A door for the front electrical cabinet of an outdoor robot, 40 a year.

From the middle of the opening, seen from outside, with the door flush:
- The opening is 726 wide and 426 high.
- The door turns on two 6 mm shoulder screws, above and below, on an upright axis at x = -338, 12 behind the face. It opens 110° and must not rub.
- A quarter-turn handle with an M22 neck sits at (315, 42).
- Inside the opening stands a sheet-metal lip, 648 × 376, shifted 18 toward the handle, with its edge 8 behind the face. A sponge strip, 16 × 9, goes between lip and door.
- Round the lip runs a gutter 39 deep.
- Rain, and a hand that pulls at one corner.

The sponge has to be pressed evenly by one handle, so the door must be stiff for its size. A tray does that in one sheet: 720 × 420 of 2 mm DC01 with flanges 24 deep on all four sides. The flanges hang in the gutter outside the lip, so rain that passes the 3 mm gap runs down there before it reaches the seal. The strip sits on the tray's back, 2 behind the face, and is squeezed from 9 to 6.

The upper and lower flanges also carry the pivots. Their 6.3 holes are drilled in line after folding, because bends would shift holes cut in the flat. The hinge edge is 22 from the axis. With its rounded fold it sweeps a radius of 23.7, and the opening's edge is 25 away, so it turns freely.

The handle's neck has a hole of 22.3.

CAD program (OpenSCAD, mm):

```openscad
// Front door.

$fn = 96;

SKIN_R = 2;
DOOR_W = 720;
DOOR_H = 420;
DOOR_D = 24;
DOOR_T = 2;
DOOR_Z = 1256;
PIVOT = [-338, 12];
LOCK = [315, 1298];
PANEL_HOLE = 22.3;
PIVOT_HOLE = 6.3;
eps = 0.01;

function arc(centre, r, from, to, steps = $fn / 4) =
    [for (i = [0:steps]) let (a = from + (to - from) * i / steps)
        centre + r * [cos(a), sin(a)]];

// The section of a folded sheet: r is the inside radius of its bend.
module folded(depth, t, r) {
    centre = [0, -r - t];
    polygon(concat(
        [[-1, -t], [-1, 0]],
        arc(centre, r + t, 90, 0),
        [[r + t, -depth], [r, -depth]],
        arc(centre, r, 0, 90)
    ));
}

// A flange of 90 degrees toward -z, folded from an edge along y.
module flange(length, depth, t, r) {
    rotate([90, 0, 0])
        linear_extrude(length, center = true)
            folded(depth, t, r);
}

// A tray with its show face on z = 0 and flanges toward -z, at +x, +y, -x and -y.
module pan(w, h, depth, t, r) {
    x = w / 2 - r - t;
    y = h / 2 - r - t;
    translate([-x, -y, -t])
        cube([2 * x, 2 * y, t]);
    for (a = [0, 180]) {
        rotate([0, 0, a])
            translate([x, 0, 0])
                flange(2 * y, depth, t, r);
        rotate([0, 0, a + 90])
            translate([y, 0, 0])
                flange(2 * x, depth, t, r);
    }
}

// z = 0 is its face.
module front_door() {
    difference() {
        pan(DOOR_W, DOOR_H, DOOR_D, DOOR_T, SKIN_R);

        // hinge pivots, through the top and bottom flanges
        translate([PIVOT[0], 0, -PIVOT[1]])
            rotate([90, 0, 0])
                cylinder(d = PIVOT_HOLE, h = DOOR_H + 2 * eps, center = true);

        // lock
        translate([LOCK[0], LOCK[1] - DOOR_Z, -DOOR_T - eps])
            cylinder(d = PANEL_HOLE, h = DOOR_T + 2 * eps);
    }
}

front_door();
```
